- Closes the front of a print head's sleeve and lets the printing drops out.
- Datum: the sleeve's axis. Y across, Z up.
- The sleeve is a stainless 304 tube, 48 mm outside with a 1.5 mm wall. Its end is cut to an upright ridge that falls back 18° on both sides.
- The jet's line is at Y -4, Z 10.5. Printing drops leave between there and Y 9, in one row.
- Goods pass a few millimetres in front and may brush it.
- Ink mist settles on it, and it is rinsed with solvent daily.
- 300 a year.

The plate must follow the sleeve's ridge and be easy to rinse, so it is a single piece of 1 mm 304, creased down the middle by 18° each way. It is welded to the tube's edge and polished together with it, which leaves no joint where ink could dry.

The drops leave by a slot 4.5 mm high at Z 10.5. Measured along the two faces it runs 7.5 mm to the jet's side of the crease and 12.5 mm to the other, so it spans about Y -7 to Y 12. That leaves 3 mm beyond the row at each end.

The rest of the face has 32 holes of 2.4 mm in rows 6 mm apart, kept clear of the slot. A short slit crosses the crease near the top and another near the bottom. The laser cuts all of this in the flat blank, before creasing. The outline follows the tube's outside to within half a millimetre, so the weld can be ground flush.

CAD program (FreeCAD, mm):

```python
"""End plate."""

from math import cos, hypot, radians, sin, tan
import FreeCAD as App
import Part
from FreeCAD import Vector

SLEEVE_D = 48
SLEEVE_L = 250
ROOF = 18
END_T = 1
END_COLUMNS, END_PITCH, END_HOLE, EXIT_SLOT, CREASE_SLOT = (4.4, 11, 17.6), 6, 2.4, (-7.5, 12.5, 4.5), (5.5, 1.5, 21.3)
JET_Z = 10.5


def roof_line(reach):
    """The sleeve's folded end, seen from above."""
    x = SLEEVE_L - reach * tan(radians(ROOF))
    return [(x, -reach), (SLEEVE_L, 0), (x, reach)]


def extrude_through(wire):
    return Part.Face(wire).extrude(Vector(0, 0, 4 * END_T))


def half_slot(reach, width, y):
    """Slot from just past the fold to its round end at reach."""
    r = width / 2
    z = -2 * END_T
    sides = Part.makePolygon([
        Vector(reach - r, y + r, z),
        Vector(-1, y + r, z),
        Vector(-1, y - r, z),
        Vector(reach - r, y - r, z),
    ])
    tip = Part.Arc(Vector(reach - r, y - r, z), Vector(reach, y, z), Vector(reach - r, y + r, z))
    return extrude_through(Part.Wire([sides, tip.toShape()]))


start, end, slot = EXIT_SLOT
inside = roof_line(SLEEVE_D / 2 + 1)
outside = [(x + END_T / cos(radians(ROOF)), y) for x, y in inside]

# Sheet folded along a line through its middle
points = [Vector(x, y, -SLEEVE_D / 2) for x, y in inside + outside[::-1]]
plate = Part.Face(Part.makePolygon(points + points[:1])).extrude(Vector(0, 0, SLEEVE_D))
fold = Vector(SLEEVE_L, 0, 0)
inner_edge = min(plate.Edges, key=lambda e: e.CenterOfMass.distanceToPoint(fold))
plate = plate.makeFillet(END_T, [inner_edge])
outer_edge = max(plate.Edges, key=lambda e: e.CenterOfMass.x)
plate = plate.makeFillet(2 * END_T, [outer_edge])

for side, reach in ((1, end), (-1, -start)):
    facet = App.Placement(
        Vector(SLEEVE_L, 0, 0),
        App.Rotation(
            Vector(-sin(radians(ROOF)), side * cos(radians(ROOF)), 0),
            Vector(0, 0, side),
            Vector(cos(radians(ROOF)), side * sin(radians(ROOF)), 0),
            "ZXY",
        ),
    )
    holes = [(u, row * END_PITCH) for u in END_COLUMNS for row in range(-3, 4)]

    # Everything outside the round rim
    r = SLEEVE_D / 2
    bottom = -2 * END_T
    border = Part.makePolygon([
        Vector(0.8, r, bottom),
        Vector(0.8, r + 1, bottom),
        Vector(0.8 + SLEEVE_D, r + 1, bottom),
        Vector(0.8 + SLEEVE_D, -r - 1, bottom),
        Vector(0.8, -r - 1, bottom),
        Vector(0.8, -r, bottom),
    ])
    arc = Part.Arc(Vector(0.8, -r, bottom), Vector(0.8 + r, 0, bottom), Vector(0.8, r, bottom))
    rim = extrude_through(Part.Wire([border, arc.toShape()]))

    perforation = [
        Part.makeCylinder(END_HOLE / 2, 4 * END_T, Vector(u, side * z, bottom))
        for u, z in holes
        if hypot(u, z) < 22 and not (0 < z < 15 and u < reach + 2)
    ]

    # Exit and crease slots, kept to this side of the fold
    slots = [
        half_slot(reach, slot, side * JET_Z),
        half_slot(CREASE_SLOT[0] / 2, CREASE_SLOT[1], -CREASE_SLOT[2]),
        half_slot(CREASE_SLOT[0] / 2, CREASE_SLOT[1], CREASE_SLOT[2]),
    ]

    for tool in [rim] + perforation + slots:
        tool.Placement = facet
        plate = plate.cut(tool)

result = plate.removeSplitter()
Part.show(result)
```
